Between a robot's forearm roll and its wrist tilt sits a hollow body with bevel gears inside. Datum: the wrist centre; x forward along the forearm, y left along the tilt axis, in mm.

- Roll reducer: face at x = −255, spigot 160, ten M10 on a 126 circle, and on its left, midway between two of them, an 8 mm locating pin. Its old grease comes out of the face at y = −54, z = 0.
- Tilt reducer: face at y = −64, spigot 160, ten M10 on a 126 circle, at 40° to 140° from forward in steps of 25°, and opposite; an 8 mm locating pin on the same circle, straight forward.
- Floating bearing, bore 60, at y = 69 to 82, with a seal inboard of it; up to 14 kN radial.
- Pinion bearings, 65 outside, at x = −61 to −47.
- Cross-shaft bearing, 42 outside, at y = 58 to 70.
- Bevel pinions, the larger 88 across, fitted from the front.
- Gauge for zeroing the joints: a 6 mm pin from above at x = −136, y = 0, on a face at z = 56.
- The tilting housing swings 125° either way; its corner passes x = −156, z = ±57.
- Peak torques: 2,940 N m roll, 3,060 N m tilt.
- Grease inside, IP67; 2,000 a year.

Two crossing bores, two reducer faces and a closed grease room point to one cored casting. Ductile iron takes the reversing torque and holds M10 threads 17 mm deep.

The swinging housing sets the neck. It starts almost round, 146 mm across, at the roll reducer's flange and slims to 108 mm high where the housing's corner passes, so it stays 3 mm inside that corner. A small gauge pad on top reaches 56 mm.

On the left, the floating bearing and its seal run on a journal turned on the casting, 60 mm across. The cross-shaft bearing sits inside it in a 42 mm bore, which saves width. With 14 kN acting 17.5 mm from its root and a modulus of 16,100 mm³, the journal bears 15 MPa.

The front opening is bored to 90 mm, so the 88 mm pinion passes. It is then closed by a press-in cap.

The model, in build123d:

```python
"""Wrist body."""

import math
from functools import cache
from typing import NamedTuple
from build123d import *

FRONT, BACK, LEFT, RIGHT, UP, DOWN = (Vector(v) for v in ((1, 0, 0), (-1, 0, 0), (0, 1, 0), (0, -1, 0), (0, 0, 1), (0, 0, -1)))
ORIGIN = Vector(0, 0, 0)
PITCH = {3: 0.5, 4: 0.7, 5: 0.8, 6: 1, 8: 1.25, 10: 1.5, 12: 1.75, 16: 2, 20: 2.5}
LEAD = 0.8
BEARING_FIT, SEAT_FIT, WIDE_FIT = 0.01, 0.005, 0.1  # play of the floating bearing on its journal; interference of a K6 seat, which leaves a C3 bearing free; play of a large spigot
ZERO_PIN = 6


class Holes(NamedTuple):
    """Like holes, drilled into the face that looks along normal."""
    normal: Vector
    points: list
    d: float
    depth: float
    kind: str = "clear"  # clear, tap, ream or spot (a flat-bottomed counterbore)
    through: bool = False
    pitch: float = 0


class Bore(NamedTuple):
    """A round seat with a flat floor, cut from a cored hole."""
    normal: Vector
    at: tuple
    d: float
    depth: float
    cored: float = 0
    lead: float = LEAD


class Land(NamedTuple):
    """A machined face: a ring (outer and inner diameter), or a square pad (length and width). It may carry a spigot (diameter, height).
    reach: the side that the tool comes from, where something stands over the face."""
    normal: Vector
    at: tuple
    outer: float
    inner: float = 0
    square: bool = False
    spigot: tuple = ()
    reach: tuple = ()


class Reducer(NamedTuple):
    """A two-stage cycloidal reducer. z = 0 is the mounting face of its case; the output looks along +z."""
    flange: float
    spigot: float
    output: float
    rear: float
    thick: float
    nose: float
    length: float
    case_bolts: tuple  # count, thread, circle
    output_bolts: tuple
    dowel_circle: float
    bore: float
    face_seal: int  # bore of the O-ring in the output face; it lies between the grease and every hole that leads outside
    seat: float = 28  # depth of the bore that the case sits in
    case_thread: float = 0  # depth of the threads for its bolts, if not 1.75 diameters
    case_tapped: bool = False
    through_bolted: bool = False
    outlet: float = 0  # radius at which old grease leaves the output face, opposite the dowel; it comes from behind the front bearing


def facing(normal, at=ORIGIN):
    return Plane(at, x_dir=LEFT - normal * normal.Y if abs(normal.X) > 0.01 else FRONT, z_dir=normal)


def ring(normal, at, circle, count, start=None, step=None):
    """Points on a bolt circle; half a step off the first axis unless start says otherwise. With a step, they stand in two like groups, half a turn apart."""
    first = 180 / count if start is None else start
    angles = [180 * (k % 2) + step * (k // 2) if step else 360 * k / count for k in range(count)]
    return [facing(normal, at).from_local_coords(polar(circle / 2, first + angle)) for angle in angles]


def polar(radius, angle):
    return radius * math.cos(math.radians(angle)), radius * math.sin(math.radians(angle))


def tapped(normal, points, size, depth, through=False, pitch=0):
    return Holes(normal, [Vector(p) for p in points], size, depth, "tap", through, pitch or PITCH[size])


def drilled(normal, points, d, depth, through=True):
    return Holes(normal, [Vector(p) for p in points], d, depth, "clear", through)


def reamed(normal, points, d, depth, through=False):
    return Holes(normal, [Vector(p) for p in points], d, depth, "ream", through)


def spotted(normal, points, d, depth):
    return Holes(normal, [Vector(p) for p in points], d, depth, "spot")


def bolt_ring(normal, at, bolts):
    """bolts: count, thread, circle, the angle of the first if it isn't half a step, and the step within a group."""
    return ring(normal, at, bolts[2], bolts[0], *bolts[3:])


def output_seat(reducer, normal, at, pilot, rim, cored):
    """Pilot bore and dowel hole for the carrier of a reducer, whose face lies at at."""
    mouth = Vector(at) + normal * pilot
    return [Land(normal, mouth, rim, cored), Bore(normal, mouth, reducer.output + WIDE_FIT, pilot, cored),
            reamed(normal, ring(normal, at, reducer.dowel_circle, 1, 0), DOWEL, DOWEL_DEPTH)]


def grease_port(normal, at, depth, sunk=0, through=True):
    return [spotted(normal, [Vector(at) + normal * sunk], 18, 1 + sunk), drilled(normal, [at], 6, depth, through), tapped(normal, [Vector(at) - normal], 10, 9, pitch=1)]


FOREARM = 1690
DOWEL = 8
DOWEL_DEPTH = 9
J4_REDUCER = Reducer(240, 196, 160, 18, 23, 52, 60, (16, 8, 220), (10, 10, 126), 126, 52, 145, seat=21, case_thread=25, through_bolted=True, outlet=54)
J5_REDUCER = Reducer(224, 186, 160, 18, 20, 46, 56, (16, 8, 205), (10, 10, 126, 40, 25), 126, 32, 145, seat=17, case_tapped=True, through_bolted=True)  # no bolt comes near the wrist's nose
J4_CASE_X = 1375
J4_OUTPUT_X = J4_CASE_X + J4_REDUCER.length - FOREARM
J5_OUTPUT_Y = -64
NECK_ROWS = [(-240, 146, 146, 70), (-200, 138, 126, 52), (-160, 128, 108, 32), (-110, 122, 106, 26), (-40, 114, 108, 24)]  # x, width, height, corner
NECK_FLANGE = [(0, J4_OUTPUT_X - 5), (88, J4_OUTPUT_X - 5), (88, -234, 5), (72, -228), (0, -228)]
WRIST_SIDE, WRIST_JOURNAL = 58, (60 - BEARING_FIT, 24)  # for the seal and the floating bearing of the tilt housing
WRIST_BARREL = [(0, J5_OUTPUT_Y - 5), (88, J5_OUTPUT_Y - 5), (88, -46, 4), (76, -40, 4), (76, WRIST_SIDE, 10), (0, WRIST_SIDE)]
WRIST_NOSE, NECK_BEARING_X = 56, -47
NECK_ROOM = [(0, -270), (42, -270), (40, -110), (29, -90), (29, NECK_BEARING_X), (47, NECK_BEARING_X), (47, 45), (41, 45), (41, 70), (0, 70)]
BARREL_ROOM = [(0, -80), (47, -80), (47, -34), (60, -28), (60, 44, 10), (33, 44), (32, 51), (18, 51), (18, 90), (0, 90)]
GAUGE_PAD, GAUGE_PAD_AT = (40, 52, 6), (-136, 0, 56)
J4_DRAIN = (RIGHT, Vector(-196, -67, 0))  # the old grease of J4, the roll reducer, leaves through its carrier and the neck
WRIST_CUTS = [
    *output_seat(J4_REDUCER, BACK, (J4_OUTPUT_X, 0, 0), 5, 178, 83), tapped(BACK, bolt_ring(BACK, (J4_OUTPUT_X, 0, 0), J4_REDUCER.output_bolts), 10, 17),
    *output_seat(J5_REDUCER, RIGHT, (0, J5_OUTPUT_Y, 0), 5, 178, 94), tapped(RIGHT, bolt_ring(RIGHT, (0, J5_OUTPUT_Y, 0), J5_REDUCER.output_bolts), 10, 17),
    Land(LEFT, (0, WRIST_SIDE, 0), 110, 36, spigot=WRIST_JOURNAL), Bore(LEFT, (0, WRIST_SIDE + WRIST_JOURNAL[1], 0), 42 - SEAT_FIT, 24, 36),
    Bore(FRONT, (WRIST_NOSE, 0, 0), 90, 12, 82, lead=0), Bore(FRONT, (NECK_BEARING_X, 0, 0), 65 - SEAT_FIT, 14, 58, lead=0),
    Land(UP, GAUGE_PAD_AT, GAUGE_PAD[0] + 6, GAUGE_PAD[1] + 6, square=True), reamed(UP, [GAUGE_PAD_AT], ZERO_PIN, 9),
    drilled(BACK, [(J4_OUTPUT_X, -J4_REDUCER.outlet, 0)], 6, J4_DRAIN[1].X - J4_OUTPUT_X, through=False), *grease_port(*J4_DRAIN, 16, 3, through=False)]
CUT = Mode.SUBTRACT
SKETCH_PLANES = {"x": (Plane.YZ, FRONT), "y": (Plane.XZ, LEFT), "z": (Plane.XY, UP)}


def outline(points):
    """A sketch through points (u, v) or (u, v, corner radius)."""
    with BuildSketch() as sketch:
        Polygon(*[p[:2] for p in points], align=None)
        for u, v, radius in (p for p in points if len(p) > 2):
            fillet(sketch.vertices().sort_by_distance((u, v))[0], radius)
    return sketch.sketch


def oblong(u, v, width, height, radius=0):
    """A rectangle with round corners; a slot, where the radius is half its shorter side."""
    with BuildSketch() as sketch, Locations((u, v)):
        if 2 * radius == min(width, height):
            SlotOverall(max(width, height), min(width, height), rotation=90 * (height > width))
        elif radius:
            RectangleRounded(width, height, radius)
        else:
            Rectangle(width, height)
    return sketch.sketch


def slab(axis, sketch, start, end, edge=0, mode=Mode.ADD, ends=(0, -1), draft=0):
    """Extrudes a sketch along an axis, and rounds the edges of its ends."""
    plane, way = SKETCH_PLANES[axis]
    run = way * (end - start)
    foot = [face if face.normal_at().dot(run) > 0 else -face for face in (Pos(way * start) * (plane * sketch)).faces()]
    with BuildPart() as block:
        extrude(foot, run.length, dir=run.normalized(), taper=draft)
        if edge:
            levels = block.edges().group_by(Axis(ORIGIN, way))
            fillet([e for k in ends for e in levels[k]], edge)
    add(block.part, mode=mode)


def spun(normal, at, profile, mode=Mode.ADD):
    """Revolves a profile of (radius, height) about normal."""
    plane = facing(normal, at)
    revolve(Plane(at, x_dir=plane.x_dir, z_dir=-plane.y_dir) * outline(profile), Axis(at, normal), mode=mode)


def sleeve(outer, inner, start, end, mode=Mode.ADD, normal=UP, at=ORIGIN):
    spun(normal, at, [(inner / 2, start), (outer / 2, start), (outer / 2, end), (inner / 2, end)], mode)


def blend(radius):
    """Fillets the last feature into what was there."""
    fillet(edges(Select.NEW), radius)


def drill_depth(holes):
    """How deep the drill's full diameter goes."""
    return holes.depth + (0 if holes.through else {"tap": 2 * holes.pitch, "ream": 1}.get(holes.kind, 0))


def drill_size(holes):
    return {"tap": round(holes.d - holes.pitch + 0.01, 1), "ream": round(holes.d - 0.2, 1)}.get(holes.kind, holes.d)


def drill(holes):
    r, core, deep = holes.d / 2, drill_size(holes) / 2, drill_depth(holes)
    profile = [(0, 0), (r, 0), (r, -holes.depth)]
    if holes.through or holes.kind == "spot":
        profile.append((0, -holes.depth))
    else:
        profile += [(core, -holes.depth), (core, -deep)] * (core < r) + [(0, -deep - core * math.tan(math.radians(20)))]
    with BuildPart() as tool:
        spun(holes.normal, ORIGIN, profile)
    with Locations(*holes.points):
        add(tool.part, mode=CUT)


def machine(cuts):
    """Cuts the seats and holes of a casting."""
    for cut in cuts:
        if isinstance(cut, Land) and cut.spigot:
            r, height = cut.spigot[0] / 2, cut.spigot[1]
            spun(cut.normal, cut.at, [(cut.inner / 2, 0), (r, 0), (r, height - LEAD), (r - LEAD, height), (cut.inner / 2, height)])
        elif isinstance(cut, Bore):
            r = cut.d / 2
            spun(cut.normal, cut.at, [(0, 0), (r + cut.lead, 0), *[(r, -cut.lead)] * (cut.lead > 0), (r, -cut.depth), (0, -cut.depth)], CUT)
        elif isinstance(cut, Holes):
            drill(cut)


@cache
def wrist_body_casting():
    with BuildPart() as wrist:
        loft([Plane.YZ.offset(x) * oblong(0, 0, *section) for x, *section in NECK_ROWS])
        spun(FRONT, ORIGIN, NECK_FLANGE)
        spun(LEFT, ORIGIN, WRIST_BARREL)
        blend(5)
        slab("z", oblong(*GAUGE_PAD_AT[:2], *GAUGE_PAD), 46, GAUGE_PAD_AT[2])
        sleeve(116, 0, WRIST_SIDE, 100, CUT, LEFT)
        sleeve(100, 0, WRIST_NOSE, 100, CUT, FRONT)
        sleeve(104, 0, 20, WRIST_NOSE, normal=FRONT)
        spun(LEFT, ORIGIN, BARREL_ROOM, CUT)
        sleeve(104, 82, 45, WRIST_NOSE, normal=FRONT)
        sleeve(84, 58, -66, NECK_BEARING_X, normal=FRONT)
        spun(FRONT, ORIGIN, NECK_ROOM, CUT)
    return wrist.part


casting = wrist_body_casting()
cuts = WRIST_CUTS

with BuildPart() as part:
    add(casting)
    machine(cuts)

result = part.part
```
